We need a comfortable cover for the fixed handle of a one-hand sheet punch, 6,000 a year. The fitter squeezes with about 280 N near the far end and up to 420 N at mid-length, often overhead and with dusty or sweaty hands, at −10 to 40 °C. It must neither slide off nor let the hand slide off.

The bare handle is a cast oval bar, fuller toward its back. Measured from the cover's open end, it fills out over the first 6 mm to a section of 17.3 × 16.4 mm and tapers to 15.7 × 14.9 mm at 97 mm. It then swells to a knob of 20.9 × 15.9 mm at 112 mm, offset toward the back, and ends flat at 122 mm.

With the tool shut, the opposite handle's cover comes within 20 mm of this bar's centreline at the open end. A finger may be in between, so don't build up that side.

Hold on the bar comes from stretch and shape, so the cover is a closed sleeve in soft TPE with no glue. Its pocket is about 0.3 mm a side smaller than the bar and closes behind the knob.

Outside it is an egg section of 20 × 19 mm, which leaves about 10 mm to the other cover at the open end. The far end swells to 25.5 mm, all of it toward the back, so the hand has a stop and the finger side stays straight. The sleeve is 125.3 mm long and clears the bar's flat end by about 1.4 mm.

It is injection moulded over a long core. The pocket narrows by 0.5° a side so that the core draws, which takes the wall from about 1.5 mm at the mouth to 2.5 mm near the knob. The soft sleeve has to stretch over the core's own knob to come off. The mouth's outer edge is rounded by 0.8 mm.

The part in FreeCAD (millimetres):

```python
"""Frame grip."""

import math
import FreeCAD as App
import Part
from FreeCAD import Vector

TANG_DRAFT = 0.5
GRIP_H, GRIP_W, GRIP_WALL, GRIP_LIP = 20, 19, 1.6, 0.8
FRAME_GRIP_END = [(98, -10, 10, 9.5), (103.5, -10, 11, 9.5), (108.5, -10, 13.5, 9.6), (113, -10, 15.5, 9.7), (117, -8.5, 15.2, 9.2),
                  (120.5, -5.7, 13.2, 7.8), (123, -2.8, 10.8, 5.7), (124.7, 0.5, 7.6, 2.9), (125.3, 3.1, 5.1, 0.8)]
LOFT_DEGREE = 8


def tan(degrees):
    return math.tan(math.radians(degrees))


def egg_section(x, inner, outer, half):
    """An egg, fuller toward the handle's back."""
    upper = [(1, 0), (0.91, 0.55), (0.58, 0.91), (0.1, 1), (-0.45, 0.85), (-0.88, 0.5), (-1, 0)]
    ring = upper + [(u, -w) for u, w in upper[-2:0:-1]]
    points = [Vector(x, (outer + inner + u * (outer - inner)) / 2, w * half) for u, w in ring]
    curve = Part.BSplineCurve()
    curve.interpolate(Points=points, PeriodicFlag=True, Parameters=[float(k) for k in range(len(ring) + 1)])
    return Part.Wire([curve.toShape()])


def grip_form(end, depth=0):
    """A grip's outside, or the same form at a depth under it, where it narrows toward the knob so that a core draws."""
    rows = [(end[0][0] * k / 12, -GRIP_H / 2, GRIP_H / 2, GRIP_W / 2) for k in range(12)] + end
    sections = []
    for x, inner, outer, half in rows:
        under = depth and depth + x * tan(TANG_DRAFT)
        middle, size = (outer + inner) / 2, 1 - 2 * under / max(GRIP_H, outer - inner)
        sections.append(egg_section(x * (1 - depth / end[-1][0]), middle + size * (inner - middle), middle + size * (outer - middle), size * half))
    form = Part.makeLoft(sections, True, False, False, LOFT_DEGREE)
    if depth:
        return form
    mouth = min(form.Faces, key=lambda face: face.CenterOfMass.x)
    return form.makeFillet(GRIP_LIP, mouth.Edges)


end = FRAME_GRIP_END

result = grip_form(end).cut(grip_form(end, GRIP_WALL))
Part.show(result)
```
